Job: hold and insulate a crimped splice between four solar cables and one, under an outer covering that is moulded on afterwards. The datum x = 0 is the covering's face on the four-cable side; z = 0 is the cables' plane.

- Four jackets, 6 mm, at y = ±5 and ±15, end at x = 7. The single jacket, at y = 0, starts at x = 25.5. All are cross-linked polyethylene, which does not melt.
- Bare strands, 2.5 mm across, converge from x = 7 to a copper sleeve at x = 17.5 to 24.5, about 10.3 mm wide and 6 mm high. They form a bundle 3.3 mm high from x = 14.
- Covering: a TPE that fuses to polyolefins, 40 mm wide to x = 17, narrowing to 16 mm at x = 31.5, and 10.5 mm thick. Its boots are 9.2 mm across on the four, 10.2 mm on the one. Two screw ears, 9.5 mm across and 6 mm thick with a 5.3 mm hole, stand at x = 25, y = ±13.5.
- 1000 V DC, 6 kV test, watertight; a cable may be pulled with 80 N.
- Yearly need: 200,000.

The covering fuses to polyolefins, so the body is flame-retardant polypropylene, injected straight over the splice. The jackets won't melt into it. Their ends are roughened and brushed with a polyolefin hot-melt, which the shot melts.

To give that bond length, a cuff with a 0.8 mm wall follows each jacket, so 9.5 mm of every jacket is covered. That is 179 mm² a cable, and 80 N loads it to only 0.45 MPa.

The body is 8.1 mm thick, which puts 1.05 mm over the sleeve and the jackets and leaves room for the covering. In plan it follows the strands, from 37.6 mm wide down to 9.2 mm, and steps in at x = 18.5 to clear the screw ears. Over the converging strands I recess both faces to leave a 5 mm web. It still covers the bundle by 0.85 mm, and the covering locks into the recess.

A pin from each mould half steadies the sleeve. It leaves a 1.7 mm hole down to the copper, which the covering then fills.

The part in CadQuery (millimetres):

```python
"""Inner mould. The jackets' ends are brushed with polyolefin hot-melt, which this shot melts and bonds to; the outer shot fuses to this one."""

import math
import cadquery as cq

DRAFT = 1
CABLE_D = 6
CORE_D = 2.5
JUNCTION_L = 31.5
JUNCTION_T = 10.5
BOOT_PITCH = 10
SKIN, WEB_T, KEY = 1.2, 5, (12, 6.5, 33)  # KEY: x, length and width of the inner mould's pockets
INNER = [(1.5, 18.8), (14, 18.8), (18.5, 15.5), (18.5, 10), (23.7, 7.9), (30, 4.6)]
CUFF_D, CUFF_X, TRUNK_CUFF_X = 7.6, -2.5, 35  # the inner mould runs on along each jacket into its boot
BRANCH_STRIP, TRUNK_STRIP, GATHER_X = 7, 25.5, 15  # where the jackets end, and where the branches' strands run together
SPLICE_X, SPLICE_L, SPLICE_W, SPLICE_H, STEADY_D = 17.5, 7, 10.9, 6, 1.6
BUNDLE_W, BUNDLE_H = 5.5, 3.3  # five cores pressed solid, to 90% of their section
BRANCH_Y = [BOOT_PITCH * (1.5 - i) for i in range(4)]
LANES = (2, 1, -1, -2, 0)  # each core's place in the splice, the trunk's in the middle


def both_sides(side):
    """The closed outline that has the given points on its +y side."""
    points = [(x, -y) for x, y in side] + side[::-1]
    return points + points[:1]


def round_body(*steps):
    """A round body along x, from (x, diameter) steps."""
    points = [(steps[0][0], 0), *[(x, d / 2) for x, d in steps], (steps[-1][0], 0)]
    return cq.Workplane("XY").polyline(points).close().revolve(360, (0, 0, 0), (1, 0, 0))


def splice_section():
    top = SPLICE_W / 2 - SPLICE_H / 2 * math.tan(math.radians(30))
    points = [
        (SPLICE_W / 2, 0),
        (top, SPLICE_H / 2),
        (-top, SPLICE_H / 2),
        (-SPLICE_W / 2, 0),
        (-top, -SPLICE_H / 2),
        (top, -SPLICE_H / 2),
        (SPLICE_W / 2, 0),
    ]
    return cq.Sketch().polygon(points).vertices().fillet(2)


def stripped_end(i):
    """A branch's bare core, from its jacket to where the strands run together."""
    start = cq.Vector(BRANCH_STRIP, BRANCH_Y[i], 0)
    end = cq.Vector(GATHER_X, LANES[i] * CORE_D, 0)
    bend = cq.Edge.makeTangentArc(start, cq.Vector(1, 0, 0), (start + end) * 0.5)
    back = cq.Edge.makeTangentArc(bend.endPoint(), bend.tangentAt(1), end)
    return cq.Wire.assembleEdges([bend, back])


def spliced_cables(reach=20):
    """The room that jackets, cores and sleeve take in the junction."""
    room = cq.Workplane("YZ", origin=(SPLICE_X, 0, 0)).placeSketch(splice_section()).extrude(SPLICE_L)
    jackets = (
        cq.Workplane("YZ", origin=(BRANCH_STRIP, 0, 0))
        .pushPoints([(y, 0) for y in BRANCH_Y])
        .circle(CABLE_D / 2)
        .extrude(-BRANCH_STRIP - reach)
    )
    # loose strands fill the room at both ends of the sleeve
    side = [(GATHER_X - 1, 2.5 * CORE_D + 0.3), (GATHER_X, 2.5 * CORE_D + 0.1), (SPLICE_X, BUNDLE_W / 2 + 0.1)]
    loose = cq.Workplane("XY").polyline(both_sides(side)[:-1]).close().extrude(BUNDLE_H / 2, both=True)
    trunk = round_body(
        (SPLICE_X + SPLICE_L, BUNDLE_H + 0.3),
        (TRUNK_STRIP, CORE_D + 0.1),
        (TRUNK_STRIP, CABLE_D),
        (JUNCTION_L + reach, CABLE_D),
    )
    room = room.union(jackets).union(loose).union(trunk)
    for i in range(4):
        strand = (
            cq.Workplane("YZ", origin=(BRANCH_STRIP, BRANCH_Y[i], 0))
            .circle((CORE_D + 0.04) / 2)
            .sweep(stripped_end(i))
        )
        room = room.union(strand)
    return room


def inner_body():
    height = JUNCTION_T / 2 - SKIN
    flare = height * math.tan(math.radians(DRAFT))  # sizes are at mid-plane, and the recesses widen to the top
    outline = cq.Sketch().polygon(both_sides(INNER)).vertices("not(<X or >X)").fillet(1)
    pocket = cq.Sketch().rect(KEY[1] + 2 * flare, KEY[2] + 2 * flare).vertices().fillet(1 + flare)
    body = (
        cq.Workplane("XY")
        .placeSketch(outline)
        .extrude(height, taper=DRAFT)
        .faces(">Z")
        .workplane(origin=(KEY[0], 0, 0))
        .placeSketch(pocket)
        .cutBlind(-(height - WEB_T / 2), taper=DRAFT)
        .faces(">Z")
        .workplane(origin=(SPLICE_X + SPLICE_L / 2, 0, 0))  # left by the pins that steady the splice
        .circle(STEADY_D / 2 + flare)
        .cutBlind(-(height - SPLICE_H / 2), taper=DRAFT)
        .mirror("XY", union=True)
    )
    cuffs = (
        cq.Workplane("YZ", origin=(CUFF_X, 0, 0))
        .pushPoints([(y, 0) for y in BRANCH_Y])
        .circle(CUFF_D / 2)
        .extrude(BRANCH_STRIP - CUFF_X)
    )
    return body.union(cuffs).union(round_body((TRUNK_STRIP, CUFF_D), (TRUNK_CUFF_X, CUFF_D)))


result = inner_body().cut(spliced_cables())
```
